- Protects a motor's ground shaft end and its key from knocks and dirt until the motor is installed.
- Shaft, measured from its tip: 22 h6 for 49.5 mm, then a step up to 25 mm; 1 mm chamfer at the tip.
- Key: 6 mm wide, from 2.5 to 42.5 mm, its top 13.5 mm from the shaft axis.
- Goes on and comes off by hand, without tools, and stays on in transport.
- The shaft may be lightly oiled.
- 4,000 a year.

The sleeve has to stretch a little to grip and must not scratch a ground seat, so it is soft LDPE, injection moulded on a long core. The wall is about 1 mm.

It covers the full 49.5 mm, up to the step. A channel along one side clears the key: it is at least 6.1 mm wide and leaves 0.6 mm or more over the key's top.

The closed end is 21.7 mm inside, 0.3 mm under the shaft. From 2.5 mm on, the hollow widens to 23 mm at the mouth. It therefore grips only about the last 12 mm of the shaft and slides freely over the rest, which makes it easy to start and to pull off. The same taper lets the moulding leave its core.

CAD program (build123d, mm):

```python
"""Shaft sleeve. z = 0 lies on the shaft's tip."""

import math
from functools import cache
from build123d import *

CUT = Mode.SUBTRACT
SHAFT_D = 22
KEY_W = 6
SLEEVE_WALL, SLEEVE_L, SLEEVE_GRIP, SLEEVE_TIGHT, SLEEVE_KEY_H = 1, 49.5, 2.5, 0.15, 14.3
SLEEVE_DIMPLE_D, SLEEVE_DIMPLE = 7, 0.3


def half_section(points):
    """A turned profile, given as (radius, z), as a face in the XZ plane."""
    return Face(Wire.make_polygon([(r, 0, z) for r, z in points]))


def drafted(d, root, tip, draft):
    """A round cone with diameter d at z = root, which narrows toward z = tip."""
    small = d / 2 - abs(tip - root) * math.tan(math.radians(draft))
    return Solid.revolve(half_section([(0, root), (d / 2, root), (small, tip), (0, tip)]), 360, Axis.Z)


def sleeve_section(grow):
    with BuildSketch() as section:
        Circle(SHAFT_D / 2 + grow)
        RectangleRounded(SLEEVE_KEY_H + grow, KEY_W + 0.4 + 2 * grow, 0.5 + grow, align=(Align.MAX, Align.CENTER))
        fillet([v for v in section.vertices() if abs(math.hypot(v.X, v.Y) - SHAFT_D / 2 - grow) < 0.01 and v.X < 0], 0.4)
    return section.sketch.face()


SLEEVE_FLARE = SLEEVE_L * math.tan(math.radians(0.6))


@cache
def sleeve_hollow():
    """The closed end grips the shaft, the rest is drafted."""
    with BuildPart() as hollow:
        extrude(sleeve_section(-SLEEVE_TIGHT), SLEEVE_GRIP, dir=(0, 0, 1))
        loft([Pos(0, 0, SLEEVE_GRIP) * sleeve_section(-SLEEVE_TIGHT), Pos(0, 0, SLEEVE_L) * sleeve_section(SLEEVE_FLARE)])
    return hollow.part


with BuildPart() as sleeve:
    loft([Pos(0, 0, -SLEEVE_WALL) * sleeve_section(SLEEVE_WALL), Pos(0, 0, SLEEVE_L) * sleeve_section(SLEEVE_WALL + SLEEVE_FLARE)])
    chamfer(sleeve.edges().group_by(Axis.Z)[0], 0.5)
    add([sleeve_hollow(), drafted(SLEEVE_DIMPLE_D, -SLEEVE_WALL, SLEEVE_DIMPLE - SLEEVE_WALL, 60)], mode=CUT)

result = sleeve.part
```
